Inside a press brake punch holder, a spring cartridge lies in a bore and is pushed by a clamp screw. The part wanted here keeps the cartridge in the bore and lets its nose through. Depths are measured from the front face of the block.
- Bore mouth: M27 x 1.5, threaded 7 mm deep.
- Cartridge: a flat shoulder, 25.2 mm across, rests at 5 mm depth. Its nose, 12 mm across, stands 1 mm out of the block.
- Motion: a screw tip 13 mm across presses the nose in by up to 0.8 mm. It must not touch this part.
- Load: the cartridge holds its own preload, so only its 0.12 kg, shaken by the ram, bears on this part.
- Nothing may stand in front of the block.
- It must come out for service with a common tool, after years in oil and scale.
- Yearly need: 1,500.

With the spring force contained in the cartridge, this ring holds back a weight of only 1.2 N, plus shaking. Plain C45, turned and not hardened, is ample.

It is 5 mm thick, which fills the space from the cartridge's shoulder to the block's face and ends flush. The nose is still 0.2 mm proud when pressed in by 0.8 mm, so the wider screw tip stays off the ring.

The bore is 12.5 mm, 0.25 mm clear of the nose all round. That leaves more than 6 mm of ring in front of the shoulder on each side. The M27 thread has a 1 mm chamfer at the inner end, where it enters first, and about 2.7 full turns remain. Thread lock keeps them from shaking loose.

There is no room for a hexagon in front of the block. Two 2.5 mm holes, 20 mm apart, take a pin spanner instead. They are drilled right through.

CAD program (CadQuery, mm):

```python
"""Ring nut. Its inner end, 5 mm deep in the block, is at z = 0; the block's front face is at z = 5."""

import cadquery as cq

PITCH = {2.5: 0.45, 3: 0.5, 5: 0.8, 10: 1.5, 16: 2, 18: 4, 27: 1.5}
MOUTH = 27
RING_NUT_T, RING_NUT_BORE, SPANNER_D, SPANNER_R = 5, 12.5, 2.5, 10


def lead(d):
    """The chamfer at the start of a thread."""
    return round(0.65 * PITCH[d], 1)


nut = (
    cq.Workplane("XY")
    .circle(MOUTH / 2)
    .extrude(RING_NUT_T)
    .faces("<Z")
    .edges()
    .chamfer(lead(MOUTH))
    .faces(">Z")
    .workplane(origin=(0, 0, 0))
    .hole(RING_NUT_BORE)
    .faces(">Z")
    .workplane(origin=(0, 0, 0))
    .polarArray(SPANNER_R, 0, 360, 2)
    .hole(SPANNER_D)
)

result = nut
```
